A tracked camera rover carries its camera lift on a thick plate on top of the deck. We need the cross member under the deck that holds the plate's two rear bolts.

Measure from the tub's centre line and from the underside of the 3 mm deck sheet. The side walls, 3 mm weldable aluminium sheet, have their inner faces 184 mm either side of centre and end 6 mm below the deck sheet. The M8 bolts come down 160 mm either side and reach 17 mm below the deck.

The overhanging camera pulls the bolts upward, with 0.8 kN each in a 3 g jolt. Screw heads 13 mm across hang 5 mm below the deck, centred 25 mm ahead of the bolt line and 100 mm either side. Cables run from 35 mm below the deck downward. Nobody can hold a nut there once the deck is on. Ten a year.

The bolts sit only 24 mm from the walls, so bending is small: 0.8 kN × 24 mm = 19 Nm. A 30 mm square tube with 2 mm walls sees about 14 MPa at its bolt holes, low enough for 6063 softened by welding. Flat bar of the same weight would be far less stiff.

I saw the tube to 368 mm, so it fits between the walls and is welded at both ends. Its top stands 4.5 mm above the walls' edge, so each weld runs along the bottom and up both sides. Sawing and two drilled holes need no tooling.

Each bolt gets an 11 mm hole for an M8 rivet nut, as no spanner reaches inside. The hole goes through the top wall only, and the lower wall stays whole. The nut's flange stands 1.5 mm proud and meets the deck, so the tube's underside is 31.5 mm down, above the cables. Its front face is 15 mm ahead of the bolts, which leaves 3.5 mm to the hanging screw heads.

CAD program (build123d, mm):

```python
"""Rear deck beam. x runs across the rover from its centre line; z = 0 is the tube's middle, 16.5 mm below the deck sheet."""

from build123d import *

SKIN = 3
WALL_Y = 187
DECK_BEAMS = {"Front deck beam": (16, 116), "Rear deck beam": (122, 160)}  # place along the rover, and the bolts' distance from its centre line
DECK_BEAM, RIVET_NUT = (30, 2, 3), (11, 16, 15, 1.5)  # size, wall, radius; hole, length, flange, its height
HIGH = (Align.CENTER, Align.CENTER, Align.MAX)


def holes(diameter, points, plane=Plane.XY, depth=None):
    """Holes square to a plane: right through, or so deep below it."""
    with Locations(*[plane.location * Pos(*p) for p in points]):
        Cylinder(diameter / 2, depth or 2000, align=HIGH if depth else Align.CENTER, mode=Mode.SUBTRACT)


def box_tube(size, wall, radius, span):
    with BuildPart() as tube:
        with BuildSketch(Plane.YZ.offset(span[0])):
            RectangleRounded(size, size, radius)
            RectangleRounded(size - 2 * wall, size - 2 * wall, radius - wall, mode=Mode.SUBTRACT)
        extrude(amount=span[1] - span[0])
    return tube.part


name = "Rear deck beam"

with BuildPart() as beam:
    add(box_tube(*DECK_BEAM, (SKIN - WALL_Y, WALL_Y - SKIN)))
    holes(RIVET_NUT[0], [(k * DECK_BEAMS[name][1], 0) for k in (-1, 1)], Plane.XY.offset(DECK_BEAM[0] / 2), DECK_BEAM[1])

result = beam.part
```
